We need the front end of a servo motor: it bolts the motor to the machine and carries the bearing beside the pinion. Take z from the mounting face, positive into the motor.

The machine has a 95 mm pilot bore and takes four M8 screws at (±46, ±46), put in from the motor's side. The housing starts at z = 10, with a 103 H7 bore and M5 threads at (±51, ±32.5); those screws go in from the front and may not stand proud. The bearing, 52 × 15, lies at z = 12 to 27 and must be fixed both ways. A 40 × 7 shaft seal lies at z = 2.5 to 9.5. Windings fill the space outside 66 diameter from z = 21.5, and the rotor starts at z = 36.

At peak the bearing pushes sideways with 757 N. Splash reaches the front; the joint to the housing must be tight. Quantity: 3,000 a year.

The flange is 10 mm thick, which traps pores in pressure casting, so I pour A356 in a gravity die and turn the fits.

The flange is 115 square. Its pilot is 3 high, and a 103 spigot, 6.5 long, carries an O-ring groove. The M5 heads sink 5.5 deep. Between rim and hub the metal is thinned to a 3.8 web behind an 85 mm recess, and eight ribs carry the bearing's side load out to the flange.

The hub tapers to 60 across at z = 34, so it reaches inside the windings and stops 2 mm short of the rotor. The bearing seat is bored 0.03 under size, with a shoulder at z = 12 and a circlip groove at z = 27. The press fades as the aluminium warms, by 0.0005 mm per kelvin, so the shoulder and clip do the axial holding.

The part in build123d (millimetres):

```python
"""Front shield."""

import functools
import math
from build123d import *

DRAFT = 1.5
LEAD_IN = 0.5
SPIGOT_PLAY = 0.04
CORD_GROOVE = 2.7
CORD_DEPTH = 1.5
CORD_LAND = 1.2
CLEARANCE = {2.5: 2.9, 3: 3.4, 4: 4.5, 5: 5.5, 6: 6.4}
FLANGE, FLANGE_T, FLANGE_R = 115, 10, 12
PILOT, PILOT_H = 95, 3
MOUNT_CIRCLE, MOUNT_HOLE = 130, 9
RECESS, RECESS_FLOOR = 85, (7.5, 9.5)  # the floor's depth at the hub and at the rim
NOSE_D, NOSE_Z = 48, 2.5
FRONT_RIBS, RIB_W, FRONT_RIB_Z = 8, 2.6, 3
TIE = (51, 32.5)  # the four screws into the housing
TIE_SINK_D, TIE_SINK = 10, 5.5
SPIGOT, SPIGOT_L, SPIGOT_BORE = 103, 6.5, 95
WEB_T, FRONT_STOCK = 4.5, 1  # the web's two faces slope from different diameters, which leaves it 3.8 thick
SEAL_OD = 40
SEAL_W = 7
SEAL_STOP = 37
FRONT_BEARING, FRONT_BEARING_Z, FRONT_GRIP = (25, 52, 15), 12, 0.03  # 6205 with C3 play, tight in an N7 seat
FRONT_HUB_D, FRONT_HUB_END, BEARING_RELIEF = 60, 34, 46
BORE_CLIP_GROOVE = 55
BORE_CLIP_SLOT = 2.15
UP = (Align.CENTER, Align.CENTER, Align.MIN)


def polar(radius, angle):
    return radius * math.cos(math.radians(angle)), radius * math.sin(math.radians(angle))


def lean(depth, angle=DRAFT):
    return depth * math.tan(math.radians(angle))


def corners(x, y):
    return [(x, y), (-x, y), (-x, -y), (x, -y)]


def circle_of(diameter, count, start=0):
    return [polar(diameter / 2, start + 360 * i / count) for i in range(count)]


TIES = corners(*TIE)
MOUNTS = circle_of(MOUNT_CIRCLE, 4, 45)


def corner_arc(before, point, after):
    """Start, middle and end of the arc that rounds a corner; a sharp corner gives its point."""
    here = Vector(point[:2])
    if len(point) < 3:
        return [here]
    a, b = (Vector(before[:2]) - here).normalized(), (Vector(after[:2]) - here).normalized()
    half, radius = math.acos(a.dot(b)) / 2, point[2]
    return [here + a * radius / math.tan(half), here + (a + b).normalized() * radius * (1 / math.sin(half) - 1), here + b * radius / math.tan(half)]


def outline(points, plane=Plane.XY):
    """A face through the points; a third number rounds that corner."""
    if sum(a[0] * b[1] - a[1] * b[0] for a, b in zip(points, [*points[1:], points[0]])) < 0:
        points = points[::-1]
    arcs = [corner_arc(points[i - 1], p, points[(i + 1) % len(points)]) for i, p in enumerate(points)]
    with BuildSketch(plane) as sketch:
        with BuildLine():
            for last, arc in zip(arcs[-1:] + arcs, arcs):
                Line(last[-1], arc[0])
                if len(arc) > 1:
                    ThreePointArc(*arc)
        make_face()
    return sketch.sketch


def section(profile):
    return outline([(d / 2, *rest) for d, *rest in profile], Plane.XZ)


def ring(outer, inner, z0, z1):
    return section([(inner, z0), (outer, z0), (outer, z1), (inner, z1)])


def spigot_profile(diameter, root, way, length, play=SPIGOT_PLAY):
    """From the tip of a spigot to its root, without the O-ring's groove."""
    d, tip = diameter - play, root + way * length
    return [(d - 2 * LEAD_IN, tip), (d, tip - way * LEAD_IN), (d, root)]


def cord_groove(diameter, root, way):
    """Floor diameter and both walls of the O-ring's groove on a spigot."""
    return diameter - 2 * CORD_DEPTH, *sorted(root + way * z for z in (CORD_LAND, CORD_LAND + CORD_GROOVE))


def register_profile(diameter, mouth, way, depth, lead=(LEAD_IN, LEAD_IN)):
    """From the mouth of a bore to its floor."""
    return [(diameter + 2 * lead[0], mouth), (diameter, mouth + way * lead[1]), (diameter, mouth + way * depth)]


def rib(start, end, top, floor):
    """A radial rib along X with drafted flanks and a rounded crest."""
    foot = RIB_W / 2 + lean(abs(floor - top), 3)
    with BuildPart() as blade:
        extrude(outline([(-foot, floor), (foot, floor), (RIB_W / 2, top, 0.8), (-RIB_W / 2, top, 0.8)], Plane.YZ.offset(start)), end - start, dir=(1, 0, 0))
    return blade.part


def drafted(diameter, z0, z1, angle=DRAFT):
    """A cone that has the diameter at z1 and widens toward z0."""
    with BuildPart() as cone:
        revolve(section([(0, z0), (diameter + 2 * lean(abs(z1 - z0), angle), z0), (diameter, z1), (0, z1)]), Axis.Z)
    return cone.part


FRONT_PARTING = FLANGE_T + FRONT_STOCK
FRONT_BEARING_END = FRONT_BEARING_Z + FRONT_BEARING[2]
PILOT_PROFILE = [(PILOT - 2 * LEAD_IN, -PILOT_H), (PILOT, LEAD_IN - PILOT_H), (PILOT, 0)]
SEAL_SEAT = [*register_profile(SEAL_OD, NOSE_Z, 1, SEAL_W), (SEAL_STOP, NOSE_Z + SEAL_W)]
FRONT_SEAT = [*register_profile(FRONT_BEARING[1] - FRONT_GRIP, FRONT_HUB_END, -1, FRONT_HUB_END - FRONT_BEARING_Z), (BEARING_RELIEF, FRONT_BEARING_Z),
              (BEARING_RELIEF, FRONT_BEARING_Z - 1), (SEAL_STOP, FRONT_BEARING_Z - 1), (SEAL_STOP, NOSE_Z + SEAL_W - 1)]
FRONT_SPIGOT = spigot_profile(SPIGOT, FLANGE_T, 1, SPIGOT_L)
FRONT_GROOVE = cord_groove(SPIGOT, FLANGE_T, 1)
SWING = FLANGE * 1.4  # clears the corners of the square pieces


@functools.cache
def front_shield_casting():
    stock, more = FRONT_STOCK, 2 * FRONT_STOCK
    face, rim, hub = -PILOT_H - stock, FLANGE_T + SPIGOT_L + stock, FRONT_HUB_END + stock
    stop, seat = NOSE_Z + SEAL_W - stock, FRONT_BEARING_Z + stock
    with BuildPart() as casting:
        with BuildSketch(Plane.XY.offset(FRONT_PARTING)):
            RectangleRounded(FLANGE, FLANGE, FLANGE_R)
        extrude(amount=-FLANGE_T - more, taper=DRAFT)
        Cylinder(PILOT / 2, 4 * FLANGE_T, mode=Mode.SUBTRACT)
        revolve(section([
            (SEAL_STOP - more, seat), (SEAL_STOP - more - 0.4, stop), (SEAL_OD - more - 0.6, stop), (SEAL_OD - more, NOSE_Z), (NOSE_D, NOSE_Z, 0.8),
            (NOSE_D + 0.6, RECESS_FLOOR[0], 1.5), (RECESS - 1.4, RECESS_FLOOR[1], 2), (RECESS, face), (PILOT + more, face), (PILOT + more + 0.3, -stock),
            (SPIGOT + more + 0.5, -stock), (SPIGOT + more + 0.5, FRONT_PARTING), (SPIGOT + more, rim), (SPIGOT_BORE, rim), (SPIGOT_BORE - 0.4, RECESS_FLOOR[1] + WEB_T, 1.5),
            (FRONT_HUB_D + 1.6, RECESS_FLOOR[0] + WEB_T, 2), (FRONT_HUB_D, hub), (FRONT_BEARING[1] - more, hub), (FRONT_BEARING[1] - more - 1.4, seat)]), Axis.Z)
        with PolarLocations(0, FRONT_RIBS):
            add(rib(NOSE_D / 2 - 1, RECESS / 2 + 1, FRONT_RIB_Z, FLANGE_T + 0.5))
        with Locations(*MOUNTS):  # cored, and drilled to size later
            add(drafted(MOUNT_HOLE - more - 1.2, -stock, FRONT_PARTING, 3), mode=Mode.SUBTRACT)
        with Locations(*TIES):
            add(drafted(TIE_SINK_D - more - 0.6, -stock, TIE_SINK - stock, 3), mode=Mode.SUBTRACT)
    return casting.part


far = FRONT_HUB_END + 2
with BuildPart() as shield:
    add(front_shield_casting())
    revolve(section([(RECESS - 2, -PILOT_H), *PILOT_PROFILE, (SWING, 0), (SWING, -PILOT_H - 2), (RECESS - 2, -PILOT_H - 2)]), Axis.Z, mode=Mode.SUBTRACT)
    revolve(section([(SPIGOT_BORE - 2, FLANGE_T + SPIGOT_L), *FRONT_SPIGOT, (SWING, FLANGE_T), (SWING, far), (SPIGOT_BORE - 2, far)]), Axis.Z, mode=Mode.SUBTRACT)
    revolve(ring(SWING, *FRONT_GROOVE), Axis.Z, mode=Mode.SUBTRACT)
    revolve(section([(0, NOSE_Z), *SEAL_SEAT, (0, NOSE_Z + SEAL_W)]), Axis.Z, mode=Mode.SUBTRACT)
    revolve(section([(0, far), (FRONT_HUB_D + 2, far), (FRONT_HUB_D + 2, FRONT_HUB_END), *FRONT_SEAT, (0, FRONT_SEAT[-1][1])]), Axis.Z, mode=Mode.SUBTRACT)
    revolve(ring(BORE_CLIP_GROOVE, 0, FRONT_BEARING_END, FRONT_BEARING_END + BORE_CLIP_SLOT), Axis.Z, mode=Mode.SUBTRACT)
    with Locations(*MOUNTS):
        Cylinder(MOUNT_HOLE / 2, FLANGE_T, align=UP, mode=Mode.SUBTRACT)
    with Locations(*TIES):
        Cylinder(CLEARANCE[5] / 2, FLANGE_T, align=UP, mode=Mode.SUBTRACT)
        Cylinder(TIE_SINK_D / 2, TIE_SINK, align=UP, mode=Mode.SUBTRACT)

result = shield.part
```
